- Running track on the side of a sliding conveyor arm. Fixed rollers on the lane's walls carry the arm through it.
- Rollers: 52.5 mm across, 18 mm wide. They bear both upward and downward, so play should stay near 0.5 mm. A small side roller in each can run on the track's floor.
- Worst load: 3.6 kN on one roller, its middle 15 mm out from the track's floor.
- From the arm's middle, each half needs track from 120 to 1,040 mm. The arm moves 400 mm each way, and 10 more to its buffers.
- The fixed rollers stand at 600 and 960 mm from the lane's middle on both sides. At full reach the outermost one leaves the track's outer end, and must run in again at 150 mm/s.
- The track is welded to a 6 mm plate. Damp, dirty air.
- 96 a year.

Rollers that bear up and down need two facing flanges. A 65 x 30 x 6 mm channel has 53 mm between its flanges, which gives a 52.5 mm roller its 0.5 mm of play. Stock channel is sawn to 920 mm, welded to the arm and powder-coated. The faces that the rollers run on are masked, since a coat there would take up play and soon be crushed and flake; they are greased against the damp instead.

The flange decides the steel. A point load bends a flange's root by roughly half the load per unit of width: 0.5 x 3,600 x 6 / 6² = 300 MPa. S235 could yield, so I take S355. The margin is small and is to be tested.

The outer end is milled into a lead-in 40 mm long. Each flange opens by 3 mm and the web by 2 mm, so a returning roller finds the mouth even if the arm has sagged a little. The other end stays square: at full travel it is still 70 mm short of the nearest roller's axis.

CAD program (build123d, mm):

```python
"""Arm track. Flared at its +x end, where the lane's last rollers leave it and come back.
x = 0 is the track's own middle, 580 mm from the arm's; its welded back lies at z = 0, and its flanges point to +z."""

from build123d import *

TRACK, TRACK_FLARE = (65, 30, 6), (40, 3, 2)  # channel for combined rollers of 52.5; its lead-in: length, depth in the flanges and in the web
TRACK_START = 120
TRACK_END = 1040
WAYS = {"+x": (1, 0, 0), "-x": (-1, 0, 0), "+y": (0, 1, 0), "-y": (0, -1, 0), "+z": (0, 0, 1), "-z": (0, 0, -1)}
CUT = Mode.SUBTRACT


def across(axis, at):
    return {"x": Plane.YZ.offset(at), "y": Plane.XZ.offset(-at), "z": Plane.XY.offset(at)}[axis]


def symmetric(half):
    """An outline from its right half."""
    return [*half, *[(-u, *rest) for u, *rest in reversed(half)]]


def slab(axis, start, end, outline, mode=Mode.ADD):
    with BuildSketch(across(axis, start)) as sketch:
        Polygon(*[corner[:2] for corner in outline], align=None)
        for u, v, *r in outline:
            if r and r[0]:
                fillet(sketch.vertices().sort_by_distance((u, v, 0))[0], r[0])
    extrude(sketch.sketch, end - start, dir=WAYS["+" + axis], mode=mode)


def track_section(length):
    w, h, wall = TRACK
    slab("x", -length / 2, length / 2, symmetric([(w / 2, 0), (w / 2, h), (w / 2 - wall, h), (w / 2 - wall, wall)]))


(w, h, wall), (length, side, web), end = TRACK, TRACK_FLARE, (TRACK_END - TRACK_START) / 2
inside, start = w / 2 - wall, end - length
with BuildPart() as flare:
    slab("z", 0, h, [(start, -inside), (end, -inside - side), (end, inside + side), (start, inside)])
    slab("y", -w / 2, w / 2, [(start, 0), (end, 0), (end, wall - web), (start, wall)], CUT)
with BuildPart() as track:
    track_section(2 * end)
    add(flare.part, mode=CUT)

result = track.part
```
